- Closes the hull of a tracked robot and carries its arm's turning base. Datum: the arm's vertical axis; x right, y forward, mm.
- Hull rim: x ±120, y -197 to 70, 8 wide, under a flat gasket. M3 threads at x ±116, y -193, -128.25, -63.5, 1.25 and 66, and at x -58, 0 and 58 in both end rows.
- Arm bearing: outer ring 65. Its cap above leaves 2 of the ring's width proud, and has 12 M4 threads on a 75 circle, the first on +x. A 46 hub turns inside.
- Below: M3 standoffs at (±36, -60) and (±36, -126); a computer with M3 threads at x -101 and -57, y -172 and -108.
- Above: a receiver with M3 threads at (0, -160) and (44, -160), lead at (22, -160); an M12 x 1 vent at (45, 50).
- A 116 gear turns 3 below the deck.
- Overturning moment 220 N m peak; IP67; 400 a year.

The deck has to be a flat lid and a bearing seat at once, so I mill it from 6061-T6 plate and anodise it.

At 5 mm thick it takes a 65 mm recess, 2 mm deep, for the proud part of the bearing's ring. Below that, a 58 mm hole leaves a shoulder 3 mm thick under the ring and clears the 46 mm hub.

The twelve M4 screws come from below. With 220 N m on a 75 mm circle, the most loaded one sees 4 x 220,000/(12 x 75) = 980 N. Their heads are countersunk, because the gear passes 3 mm below. The standoff and computer screws are countersunk from above.

Sixteen M3 holes follow the rim, at most 65 mm apart, to press the gasket.

Two pockets in the underside leave 2 mm of plate and save about 90 g. Both start 72 mm behind the arm's axis, so the plate round the bearing stays full.

The part in CadQuery (millimetres):

```python
"""Deck. The origin lies on the underside, 8 in front of the arm's axis; x right, y forward, z up."""

import cadquery as cq

HULL_HALF = 120
HULL_FRONT = 62
HULL_REAR = -205
HULL_WALL = 8
DECK_T = 5
TURRET_Y = -8
TURRET_TEETH = 114
TURRET_PINION = 76
TURRET_CENTRES = (TURRET_TEETH + TURRET_PINION) / 2
SHOULDER_BEARING = (40, 65)  # size 25 reducer
SHOULDER_PCD = 75
OUTPUT_W = 10
DRUM_Z = 8
CLEARANCE = {2: 2.4, 2.5: 2.9, 3: 3.4, 4: 4.5, 5: 5.5, 6: 6.6}


def corners(w, h, at=(0, 0)):
    return [(at[0] + i * w / 2, at[1] + k * h / 2) for i, k in ((1, 1), (-1, 1), (-1, -1), (1, -1))]


RIM_X, RIM_FRONT, RIM_REAR = HULL_HALF - HULL_WALL / 2, HULL_FRONT - HULL_WALL / 2, HULL_REAR + HULL_WALL / 2
DECK_SCREWS = [(x, RIM_REAR + k * (RIM_FRONT - RIM_REAR) / 4) for x in (RIM_X, -RIM_X) for k in range(5)] + [(k * RIM_X / 2, y) for y in (RIM_FRONT, RIM_REAR) for k in (-1, 0, 1)]
DECK_VENT_AT = (45, 42)
TURRET_POSTS = corners(72, 66, (0, -TURRET_CENTRES + 2))  # about the turret axis
COMPUTER_AT, COMPUTER_SCREWS, NAVIGATOR_AT, NAVIGATOR_SCREWS = (-79, -148), corners(44, 64), (22, -168), [(-22, 0), (22, 0)]


def countersink(m):
    """Clearance diameter, head diameter and angle of a countersunk screw."""
    return CLEARANCE[m], 2.24 * m, 90


deck = (
    cq.Workplane("XY", origin=(0, HULL_REAR, 0))
    .box(2 * HULL_HALF, HULL_FRONT - HULL_REAR, DECK_T, centered=(True, False, False))
    .edges(">Y and >Z")
    .chamfer(2)
)

for x0, x1, y0, y1 in ((50, 110, -195, -80), (-28, 28, -156, -80)):  # lightening, clear of the turret's load
    pocket = (
        cq.Workplane("XY")
        .center((x0 + x1) / 2, (y0 + y1) / 2)
        .rect(x1 - x0, y1 - y0)
        .extrude(DECK_T - 2)
        .edges("|Z")
        .fillet(10.5)
    )
    deck = deck.cut(pocket)

# turret
deck = (
    deck.faces(">Z")
    .workplane(origin=(0, TURRET_Y, DECK_T))
    .cboreHole(SHOULDER_BEARING[1] - 7, SHOULDER_BEARING[1], OUTPUT_W - DRUM_Z)
    .faces(">Z")
    .edges("%CIRCLE")
    .chamfer(0.4)
)
deck = (
    deck.faces("<Z")
    .workplane(origin=(0, TURRET_Y, 0))
    .polarArray(SHOULDER_PCD / 2, 0, 360, 12)
    .cskHole(*countersink(4))
)

# screws
deck = deck.faces(">Z").workplane(origin=(0, 0, DECK_T)).pushPoints(DECK_SCREWS).hole(CLEARANCE[3])
deck = deck.faces(">Z").workplane(origin=(0, TURRET_Y, DECK_T)).pushPoints(TURRET_POSTS).cskHole(*countersink(3))
deck = deck.faces(">Z").workplane(origin=(*COMPUTER_AT, DECK_T)).pushPoints(COMPUTER_SCREWS).cskHole(*countersink(3))
deck = deck.faces("<Z").workplane(origin=(*NAVIGATOR_AT, 0)).pushPoints(NAVIGATOR_SCREWS).cskHole(*countersink(3))

# cable hole and vent
deck = deck.faces(">Z").workplane(origin=(*NAVIGATOR_AT, DECK_T)).hole(8)
deck = deck.faces(">Z").workplane(origin=(*DECK_VENT_AT, DECK_T)).hole(12)  # M12 x 1

result = deck
```
